A filter mesh 0.05 mm thick lies across 59 separate air ways of a vacuum gripper. Air can creep sideways through its weave from one way to the next. This layer, used on both faces of the mesh, must prevent that and hold the stack together.

- Each gripper takes two: 2,000 a year.
- One joins the mesh to a film, 41.2 × 29.2 mm, R1, with a slot 2.2 × 0.8 mm at each air way. The other joins it to foam with 2 mm holes.
- Air ways from the centre: x from −18 to 18 every 4.5 mm, y from −12.3 to 12.3 every 4.1 mm; rows at ±4.1 and ±12.3 move +0.5 mm in x, the rest −0.5 mm.
- Posts of 3.6 mm replace the air ways at (−14, ±8.2) and (13, ±8.2); a 1.5 mm pin stands at (6.25, 6.6).
- Thickness: at most 0.15 mm.

Clamping alone would leave the weave open sideways, so the layer has to fill it. Double-sided PET tape, 0.1 mm thick, does this: with one piece on each face, the two adhesives meet inside the mesh and wall off each air way. The PET carrier keeps the thin webs in shape while the tape is handled.

The air holes are 2.2 mm across, the full length of the film's slots, so the tape masks none of the opening. Neighbouring air ways are at least 4.2 mm apart, which leaves 2 mm of adhesive between them.

The outline follows the film. Holes of 4 mm pass the posts with 0.2 mm all round, and 1.8 mm passes the pin. Everything is die cut in one stroke between the liners, so the holes keep their places until the tape is laid. One shape serves both faces.

The model, in CadQuery:

```python
"""Screen tape. One on each side of the mesh: their adhesive meets in the weave and keeps the cells apart"""

import cadquery as cq

COLUMNS, ROWS = 9, 7
PITCH_X, PITCH_Y, STAGGER = 4.5, 4.1, 1
SCREW_COLUMNS, SCREW_ROWS = (1, 7), (1, 5)
KEY_X, KEY_Y = 6.25, 6.6
KEY_HOLE_D = 1.8
POST_D = 3.6
SCREEN_L = 41.2
SCREEN_W = 29.2
SCREEN_R = 1
SCREEN_PLAY = 0.2  # round each post
TAPE_T, TAPE_HOLE_D = 0.1, 2.2


def place(column, row):
    return (column - (COLUMNS - 1) / 2) * PITCH_X + (-1) ** row * STAGGER / 2, (row - (ROWS - 1) / 2) * PITCH_Y


SCREWS = [place(c, r) for r in SCREW_ROWS for c in SCREW_COLUMNS]
CELLS = [place(c, r) for r in range(ROWS) for c in range(COLUMNS) if place(c, r) not in SCREWS]
KEY = (KEY_X, KEY_Y)


def pack_blank():
    """The outline of screen, tape and mesh, with the holes for the posts and the key pin"""
    return (
        cq.Sketch()
        .rect(SCREEN_L, SCREEN_W)
        .vertices()
        .fillet(SCREEN_R)
        .reset()
        .push(SCREWS)
        .circle(POST_D / 2 + SCREEN_PLAY, mode="s")
        .reset()
        .push([KEY])
        .circle(KEY_HOLE_D / 2, mode="s")
        .reset()
    )


blank = pack_blank()
tape = (
    cq.Workplane("XY")
    .placeSketch(blank.push(CELLS).circle(TAPE_HOLE_D / 2, mode="s").reset())
    .extrude(TAPE_T)
)

result = tape
```
